Job: take torque from a brass hub and drive the next wheel of a servo's gear train, turning on a fixed pin. Heights from the pinion's lower end.
- Pin: hardened, Ø3 h5, greased.
- Hub: 3.2 mm thick, from 0 to 3.2; it will be broached to suit this part, and the joint must not slip.
- Driven wheel: steel at 30 HRC, 43 teeth, module 0.5, 25°, profile shift −0.2, at 13.5 mm centres, from 3.7 to 6.9 mm.
- Fixed thrust faces at −0.2 and 7.0 mm.
- Torque 0.33 N m at stall, both ways, at up to 530 rpm.
- The mesh needs 0.1 mm of backlash, of which the wheel gives 0.075.
- 20,000 a year.

Eleven teeth follow from the centres: 54 − 43. They carry 0.33 / 0.00275 m = 120 N on a 6.7 mm gear and meet far more often than the wheel's. So the pinion is 16MnCr5, hobbed, case-hardened and ground.

At 25° teeth undercut only below about 11, so a shift of +0.2, which the wheel's shift asks for, is ample. The root circle of 4.45 mm leaves 0.7 mm of steel round the bore. The bore is 3.03 mm, so it still runs free if the pressed hub closes it a little.

The teeth run the full 6.9 mm. Over the first 3.2 mm they are turned down to 5.7 mm, which forms a toothed spigot for the hub and a shoulder that sets its height. One hobbing pass thus makes both the gear and its drive.

The model, in CadQuery:

```python
"""Second pinion."""

import cadquery as cq
from math import acos, cos, pi, radians, sin, tan

MODULE = 0.5
TEETH = 11
SHIFT = 0.2
BACKLASH = 0.025
PRESSURE_ANGLE = 25
WHEEL_GAP = 0.5
PINION_BORE = 3.03
GEAR_EDGE = 0.2
WHEEL_3_T = 3.2
SPIGOT_2_D = 5.7
SPIGOT_2_L = 3.2
PINION_2_L = SPIGOT_2_L + WHEEL_GAP + WHEEL_3_T

tip_d = MODULE * (TEETH + 2 + 2 * SHIFT)
root_d = MODULE * (TEETH - 2.5 + 2 * SHIFT)
base_d = MODULE * TEETH * cos(radians(PRESSURE_ANGLE))


def polar(radius, angle):
    return radius * cos(angle), radius * sin(angle)


def half_tooth(radius):
    """Half the angle that an involute tooth takes at that radius."""
    at_pitch, here = radians(PRESSURE_ANGLE), acos(min(base_d / 2 / radius, 1))
    thickness = MODULE * (pi / 2 + 2 * SHIFT * tan(at_pitch)) - BACKLASH
    return thickness / (MODULE * TEETH) + tan(at_pitch) - at_pitch - tan(here) + here


def toothed_bar(length):
    """A bar with the teeth's flanks, a little larger than the blank at the tips."""
    root, start, tip, pitch = root_d / 2, base_d / 2, tip_d / 2 + 0.02, 2 * pi / TEETH
    middle = start + 0.4 * (tip - start)
    foot, waist, land = half_tooth(start), half_tooth(middle), half_tooth(tip)

    outline = cq.Workplane("XY").moveTo(*polar(tip, -land))
    for k in range(TEETH):
        tooth, following = k * pitch, (k + 1) * pitch
        outline = (
            outline
            .lineTo(*polar(tip, tooth + land))
            .threePointArc(polar(middle, tooth + waist), polar(start, tooth + foot))
            .lineTo(*polar(root, tooth + foot))
            .threePointArc(polar(root, tooth + pitch / 2), polar(root, following - foot))
            .lineTo(*polar(start, following - foot))
            .threePointArc(polar(middle, following - waist), polar(tip, following - land))
        )
    return outline.close().extrude(length)


length = PINION_2_L
spigot_l = SPIGOT_2_L
r, s = tip_d / 2, SPIGOT_2_D / 2

blank = (
    cq.Workplane("XZ")
    .polyline([
        (PINION_BORE / 2, 0),
        (s - GEAR_EDGE, 0),
        (s, GEAR_EDGE),
        (s, spigot_l),
        (r, spigot_l),
        (r, length - GEAR_EDGE),
        (r - GEAR_EDGE, length),
        (PINION_BORE / 2, length),
    ])
    .close()
    .revolve(360, (0, 0, 0), (0, 1, 0))
)

result = blank.intersect(toothed_bar(length))
```
